A clamping bar rises and falls over a pressure cooker's lid. This part makes it turn only with the lid, so that it cannot swing into the valves on either side. Heights are from the disc on which the part lies.

- A stud's 12 mm square neck, corners of radius 2, stands 1.1 above the disc. A 24 mm washer and an M12 nut clamp the part down.
- A nut with a 26 mm flange turns above, on the same axis, with a 30 mm washer on it.
- The bar is a channel, open downward, 36.2 wide inside. Near the middle its side walls end at height 16 when raised and 4 when lowered. The underside of its top is then at 55 and 43 on the axis, and 1 lower at 33 mm from it, as the bar is arched.
- Turning effort between bar and lid: up to 6 N·m.
- Steam and washing; 30,000 a year.

One strip bent into a U does the whole job. Its base is keyed on the square neck by a 12.2 mm hole, and its two arms stand up inside the bar's channel.

The arms are 35 mm wide, which leaves 0.6 mm a side, so the bar slides freely yet turns by only about a degree. They stand 32 mm from the axis, well outside the flange and the washer. There 6 N·m becomes 6,000/64 = 94 N on each arm, taken in its stiff direction.

At 34 mm high, the arms still reach 18 mm into the raised bar and stay 8 mm below its top when it is lowered. Their upper corners are rounded by 4 mm, to find the channel.

Stainless 304, 1.52 mm thick, resists steam and adds little to the clamped stack. A progressive die pierces, bends and cuts it off, with inner bend radii of one thickness.

CAD program (FreeCAD, mm):

```python
"""Bar guide. Keyed on the stud's neck. Its arms stand in the bar's channel, so that the bar rises and falls, but turns only with the lid."""

import FreeCAD as App
import Part
from FreeCAD import Vector

STUD_CORNER = 2
GUIDE_T, GUIDE_W, GUIDE_X, GUIDE_H, GUIDE_CORNER = 1.52, 35, 32, 34, 4
LID_HOLE = 12.2

X, Y, Z = Vector(1, 0, 0), Vector(0, 1, 0), Vector(0, 0, 1)


def centred_box(length, width, height, z=0):
    return Part.makeBox(length, width, height, Vector(-length / 2, -width / 2, z))


def edges_along(shape, axis, z=None):
    """Straight edges parallel to axis, only those at height z if it is given."""
    return [
        e
        for e in shape.Edges
        if isinstance(e.Curve, Part.Line)
        and abs(e.Curve.Direction.dot(axis)) > 0.999
        and (z is None or abs(e.CenterOfMass.z - z) < 1e-4)
    ]


stud_hole = centred_box(LID_HOLE, LID_HOLE, GUIDE_T)
stud_hole = stud_hole.makeFillet(STUD_CORNER, edges_along(stud_hole, Z))

inside = centred_box(2 * GUIDE_X, GUIDE_W, GUIDE_H - GUIDE_T, GUIDE_T)
inside = inside.makeFillet(GUIDE_T, edges_along(inside, Y, GUIDE_T))

guide = centred_box(2 * (GUIDE_X + GUIDE_T), GUIDE_W, GUIDE_H)
guide = guide.makeFillet(2 * GUIDE_T, edges_along(guide, Y, 0))
guide = guide.cut(inside)
guide = guide.makeFillet(GUIDE_CORNER, edges_along(guide, X, GUIDE_H))
guide = guide.cut(stud_hole)

result = guide
Part.show(result)
```
